Design the plate that clamps a rubber wiper against the end of a machine saddle, where it cleans the vertical flank of a guideway.

Datum: the flank, at the wiper's mid height. The rubber is 5 mm thick and 44 mm high, and reaches from 0.5 mm inside the flank to 12 mm outside it. Two M4 tapped holes lie 6 mm outside the flank, 16 mm above and below the datum. An adjusting screw with a 28 mm round head sits 21 mm outside the flank at mid height, and it must still turn. Another wiper begins 22.5 mm above the datum. The plate slides past the hardened way at up to 125 mm/s and must never touch it. Oil and coolant are about. 400 a year, two per machine.

The plate only spreads the force of two M4 screws over the rubber, so 2 mm sheet of DC01 is enough. It is laser-cut, tumbled and blackened; way oil keeps rust off.

It is 44 mm high, as the rubber is, and runs from 1 mm to 12 mm outside the flank. The 1 mm gap keeps steel off the way and leaves the rubber a short free edge.

A bite of 15 mm radius round the adjusting screw clears its 28 mm head by 1 mm. That leaves 5 mm of plate at mid height, and 4.7 mm between the bite and each 4.5 mm hole. The plate is symmetrical top to bottom, so turning it over makes it fit the other side of the saddle.

The part in OpenSCAD (millimetres):

```openscad
// Flank strip.

$fn = 96;

SIDES = [-1, 1];
WAY_Y = 125;
GIB_HEAD = 28;
GIB_SCREWS = [[146, 172], [140, 165]];  // y and z at rear and front
STRIP_T = 2;
FLANK_W = 12;
FLANK_H = 44;
FLANK_SCREWS = 32;
FLANK_SCREW_OUT = 6;
CLEAR = 4.5;  // M4
edge = 1;
corner = 1;
thickness = STRIP_T;

module plate() {
    linear_extrude(thickness)
        difference() {
            translate([edge, -FLANK_H / 2])
                offset(r = corner) offset(delta = -corner)
                    square([FLANK_W - edge, FLANK_H]);
            translate([GIB_SCREWS[0][0] - WAY_Y, 0])
                circle(GIB_HEAD / 2 + 1);
            for (e = SIDES)
                translate([FLANK_SCREW_OUT, e * FLANK_SCREWS / 2])
                    circle(d = CLEAR);
        }
}

plate();
```
